In a chain lift, this shaft carries torque from a worm gearbox, through a hollow sprocket shaft, to a planetary stage on the far side. Measure along the axis from midway between the hollow shaft's two sprockets. The gearbox has a 25 mm bore with an 8 mm keyway from -174 to -70. The hollow shaft has a 27 mm bore and runs from -66 to +122, turning at a third of the speed. The planetary's sun gear, bored 25 mm with an 8 mm keyway, spans +122.5 to +169, but its bore is blind and ends at +165.3; it floats and can't hold the shaft endwise. Torque is 107 N m at rated lift and 160 N m at peak, in both directions. The gearboxes are greased and sealed. Yearly need: 60.

One plain diameter does most of the work. The shaft is C45 bar, turned and ground to 24.98 mm over 336 mm, so it slides into both 25 mm bores and clears the hollow shaft by 1 mm all round.

At peak torque, counting only the 21 mm of section left beside a keyway, the shear stress is 16 x 160,000 / (π x 21³) = 88 MPa, which C45 bears without hardening.

The gearbox keyway is 80 mm long, the sun's 36 mm, as much as that short hub takes. There the key presses on the hub with about 150 MPa at peak.

A groove for a 25 mm circlip lies at -69.9. The ring sits between the gearbox's hub and the end of the hollow shaft, with under 3 mm of float. The hub holds the shaft one way. The other way the ring reaches the hollow shaft after 2.7 mm, and the shaft's end must not meet the floor of the sun's bore before that. A shaft that ended at +165 would meet it after 0.3 mm and push on the sun. This one ends at +162, 3.3 mm from the floor, so the ring stops it 0.6 mm short. The sun's keyway runs from +123 to +159, 1 mm clear of the hollow shaft.

The model, in FreeCAD:

```python
"""Sun shaft."""

import FreeCAD as App
import Part
from FreeCAD import Vector

EDGE = 0.5  # chamfer of turned edges, and of cut edges that a hand meets
KEY_RISE, KEY_PLAY = 3.3, 0.3  # DIN 6885 keyway depth in a hub, for keys to 12 wide; room over the key
PIN_D = 25
CLIP_GROOVE = 23.9
SUN_SHAFT = [(PIN_D - 0.02, -174, -69.9), (CLIP_GROOVE, -69.9, -68.6), (PIN_D - 0.02, -68.6, 162)]  # ends 3.3 short of the floor of the sun's bore, so that the circlip stops it first
SUN_KEYS = [(8, 7, 80, -122, PIN_D), (8, 7, 36, 141, PIN_D)]  # DIN 6885: width, height, length, place, shaft


def spun(points):
    """Revolves (radius, z) points about Z."""
    corners = [Vector(r, 0, z) for r, z in points]
    section = Part.Face(Part.makePolygon(corners + corners[:1]))
    return section.revolve(Vector(0, 0, 0), Vector(0, 0, 1), 360)


def contour(steps):
    """(radius, z) points of (diameter, from, to) steps, the standing corners chamfered."""
    points = []
    for k, (d, z0, z1) in enumerate(steps):
        for z, way, other in ((z0, 1, k - 1), (z1, -1, k + 1)):
            stands = not 0 <= other < len(steps) or d - steps[other][0] >= 4.5 * EDGE
            points += [(d / 2 - EDGE, z), (d / 2, z + way * EDGE)][::way] if stands else [(d / 2, z)]
    return points


def turned(outside):
    return spun(contour(outside) + [(0, outside[-1][2]), (0, outside[0][1])])


def key_floor(key):
    """Distance of a keyway's floor from the shaft's axis."""
    width, height, _, _, shaft = key
    return shaft / 2 + KEY_RISE - KEY_PLAY - height


def keyway(key):
    width, height, length, place, _ = key
    x, r = key_floor(key), width / 2
    low, high = place - length / 2 + r, place + length / 2 - r
    slot = Part.Wire([
        Part.LineSegment(Vector(x, r, low), Vector(x, r, high)).toShape(),
        Part.Arc(Vector(x, r, high), Vector(x, 0, high + r), Vector(x, -r, high)).toShape(),
        Part.LineSegment(Vector(x, -r, high), Vector(x, -r, low)).toShape(),
        Part.Arc(Vector(x, -r, low), Vector(x, 0, low - r), Vector(x, r, low)).toShape(),
    ])
    return Part.Face(slot).extrude(Vector(height, 0, 0))


result = turned(SUN_SHAFT)
for key in SUN_KEYS:
    result = result.cut(keyway(key))

Part.show(result)
```
